Design the panel that closes one end of a robot's base box, 200 mm wide and 60 mm high. The box's ends are bevelled at 45°, top and bottom, by 15 mm, so the upright part is 30 mm high. From the middle of the panel's outside face, two M3 nuts sit behind it at 88 mm to each side, at mid height, in tabs whose faces are 2 mm back; floor and cover end 15 mm back. The rear panel is also the battery door: students open it at every battery change, and foam on its inside presses the pack forward. Outdoors it meets grass and stones, so nothing should stand out from it.

The door is opened often, so it should come off with few screws and go back to the same place. I make it from 2 mm 5052 aluminium, laser-cut and folded twice, because the tabs leave just that thickness up to the outside face.

The two 45° slopes close the bevels without separate pieces, and stiffen the panel along its full 200 mm. Each slope is 19.5 mm long where the bevel measures 21.2 mm, so it stops short of the floor's or cover's edge and the panel can be pulled straight off. The bends have a 2 mm inside radius.

Two screws are enough against the foam's push, since a knock from outside presses the panel onto the tabs. Their 90° seats, 6.8 mm wide, let the heads sink flush, and the cones centre the panel each time. The seats are drilled in a jig after folding.

The model, in FreeCAD:

```python
"""End panel, lying on its outside face: from the middle of that face, x runs along the width, y along the height and z into the box."""

import math
import FreeCAD as App
import Part
from FreeCAD import Vector

THICK = 2  # sheet
BASE_W = 200
BASE_H = 60
BEVEL, BEVEL_ANGLE = 15, 45
BEVEL_LEG = 19.5  # the end panel's slopes, from the corner
BASE_SCREW_Y = 88
END_HOLE = 4
END_SINK = 6.8


def polar(radius, angle):
    a = math.radians(angle)
    return Vector(0, radius * math.cos(a), radius * math.sin(a))


def tan(angle):
    return math.tan(math.radians(angle))


def long_edges(shape, z):
    """The edges along the whole width at height z."""
    return [e for e in shape.Edges if abs(e.Length - BASE_W) < 0.01 and abs(e.CenterOfMass.z - z) < 0.01]


corner = Vector(-BASE_W / 2, BASE_H / 2 - BEVEL, 0)
inner_corner = corner + Vector(0, -THICK * tan(BEVEL_ANGLE / 2), THICK)
tip = corner + polar(BEVEL_LEG, BEVEL_ANGLE)
half = [corner, tip, tip + polar(THICK, BEVEL_ANGLE + 90), inner_corner]
section = half + [Vector(p.x, -p.y, p.z) for p in half[::-1]]
panel = Part.Face(Part.makePolygon(section + section[:1])).extrude(Vector(BASE_W, 0, 0))
panel = panel.makeFillet(THICK, long_edges(panel, THICK))
panel = panel.makeFillet(2 * THICK, long_edges(panel, 0))

sink_depth = (END_SINK - END_HOLE) / 2 / tan(90 / 2)
for x in (-BASE_SCREW_Y, BASE_SCREW_Y):
    panel = panel.cut(Part.makeCylinder(END_HOLE / 2, 2 * THICK, Vector(x, 0, 0)))
    panel = panel.cut(Part.makeCone(END_SINK / 2, END_HOLE / 2, sink_depth, Vector(x, 0, 0)))

result = panel
Part.show(result)
```
